- Pulls two halves of a metal-gasket gas joint together. It must come undone with a spanner, and a helium tester must be able to reach the closed seal.
- Datum: the sealing crest of the welded half. "Ahead" is toward the other half.
- Welded half: head 11.4 mm across, then a collar 12.65 mm across from 3.0 to 4.8 mm behind the datum, then an 8.9 mm neck. The push goes on the collar's back.
- Other half, in 316 or 316L stainless: 9/16-18 UNF male thread (14.29 mm, pitch 1.411), full from 6.5 to at least 11.4 mm ahead.
- Room: a valve's face stands 13.7 mm ahead. Keep clear of the pipe from 15 mm behind, for the weld head.
- Loads: 35 bar inside a 7.85 mm seal; on gauge joints, a 60 N sideways knock 64 mm ahead.
- Clean room, wiped. The gas doesn't touch it.
- 1,400 a year.

The nut is a hexagon sleeve, threaded in front and with a floor behind that pulls on the collar. It is turned from 316 hexagon bar, which gives the spanner flats without milling and stays clean when wiped.

- **Front:** the mouth reaches 12.7 mm ahead, 1 mm short of the valve's face. That covers all 4.9 mm of the shortest male thread, about 3.5 turns.
- **Behind the thread:** a plain 12.9 mm bore takes the 12.65 mm collar.
- **Floor:** 3.1 mm thick, with a 9.1 mm hole for the neck. Gas pressure adds only 3.5 x 48 = 168 N.
- **Hexagon:** 19.05 mm across flats leaves 2.4 mm of wall outside the thread. The knock on a gauge gives 60 x 64 / 460 mm³ = 8 MPa there.
- **Leak holes:** two opposite 1.6 mm holes, 2.4 mm behind the datum, open into the gap round the head. Without them, leaking helium could only creep out along the thread and the neck.
- **Silver:** the thread is silver-plated, about 5 µm thick. Bare 316 galls on the other half's 316 or 316L, so a plain nut may seize and not come undone. The silver takes 4 x 5 µm = 0.02 mm off the pitch diameter, so the thread is tapped that much larger.

The model, in build123d:

```python
"""Female nut small. Z = 0 is the welded half's sealing crest; Z points behind, so what lies ahead is negative."""

import math
from types import SimpleNamespace as Sizes
from build123d import *

QUARTER_TUBE = Sizes(d=6.35, wall=0.9, bend=14)
QUARTER_SEAL = Sizes(name="small", tube=QUARTER_TUBE, thread=14.29, pitch=1.411, bore=4.6, bead=7.85, head=11.4, collar=12.65,
                     shoulder=4.8, neck=8.9, nose=12.2, back_bore=9.1, gland=30, short_gland=22, af=19.05, nut=20.6, mouth=12.7,
                     male_af=15.9, male_hexagon=15.7, male=22.8, gasket=(11.9, 5.6), tee_block=11, tee_run=22.5)
LEAK_HOLE = 1.6
RUN_OUT = 1.6  # pitches of relief behind a thread, or of core hole under a tap


def outline(plane, *points):
    """A closed outline. (u, v, r) rounds that corner; (u, v, um, vm) is reached by an arc through (um, vm)."""
    with BuildSketch(plane) as sketch:
        with BuildLine():
            for a, b in zip(points, points[1:] + points[:1]):
                if len(b) == 4:
                    ThreePointArc(a[:2], b[2:], b[:2])
                elif math.dist(a[:2], b[:2]) > 1e-6:
                    Line(a[:2], b[:2])
        make_face()
        for u, v, r in (p for p in points if len(p) == 3):
            fillet(sketch.vertices().sort_by_distance((u, v, 0))[0], r)
    return sketch.sketch


def section(*points):
    """The half section of a piece that is turned about Z, as (radius, z)."""
    return outline(Plane.XZ, *points)


def steps(*rows):
    """Section points of diameters in a row, each given as (diameter, from, to)."""
    return [(d / 2, z) for d, *ends in rows for z in ends]


def core(d, pitch):
    """The tap drill."""
    return round(20 * (d - pitch)) / 20


def run_out(pitch, start, end):
    """Where a thread that begins at start must stop, short of a shoulder or floor at end."""
    return end - math.copysign(RUN_OUT * pitch, end - start)


def tapped_bore(d, pitch, mouth, floor, end=None):
    """Section points of a blind inside thread, from its chamfered mouth to the floor of its core hole."""
    way, end = math.copysign(1, floor - mouth), run_out(pitch, mouth, floor) if end is None else end
    return [(d / 2 + pitch / 4, mouth), (d / 2, mouth + way * pitch / 4), (d / 2, end), *steps((core(d, pitch), end, floor))]


def discs(plane, d, *places):
    with BuildSketch(plane) as sketch:
        with Locations(*(places or [(0, 0)])):
            Circle(d / 2)
    return sketch.sketch


def level(z):
    return Plane.XY.offset(z)


def hexagon_blank(af, z0, z1, angle=30):
    """Section points of the chamfered round that bounds a hexagon."""
    flat, corner = af / 2 - 0.2, af / math.sqrt(3) - 0.1
    rise = (corner - flat) * math.tan(math.radians(angle))
    return [(flat, z0), (corner, z0 + rise), (corner, z1 - rise), (flat, z1)]


def beyond_flats(af, z, sides=6):
    """What lies beyond the six, four or two flats."""
    with BuildSketch(level(z)) as sketch:
        Circle(2 * af)
        if sides == 6:
            RegularPolygon(af / 2, sides, major_radius=False, mode=Mode.SUBTRACT)
        else:
            Rectangle(af, af if sides == 4 else 5 * af, mode=Mode.SUBTRACT)
    return sketch.sketch


s = QUARTER_SEAL

back = s.nut - s.mouth
with BuildPart() as part:
    revolve(section(*hexagon_blank(s.af, -s.mouth, back), *steps((s.back_bore, back, s.shoulder)),
                    *tapped_bore(s.thread, s.pitch, -s.mouth, s.shoulder, 0)[::-1]), Axis.Z)  # the thread is silver-plated
    extrude(beyond_flats(s.af, -s.mouth), s.nut, mode=Mode.SUBTRACT)
    extrude(discs(Plane.XZ, LEAK_HOLE, (0, s.shoulder / 2)), s.af, both=True, mode=Mode.SUBTRACT)  # leak-test holes

result = part.part
```
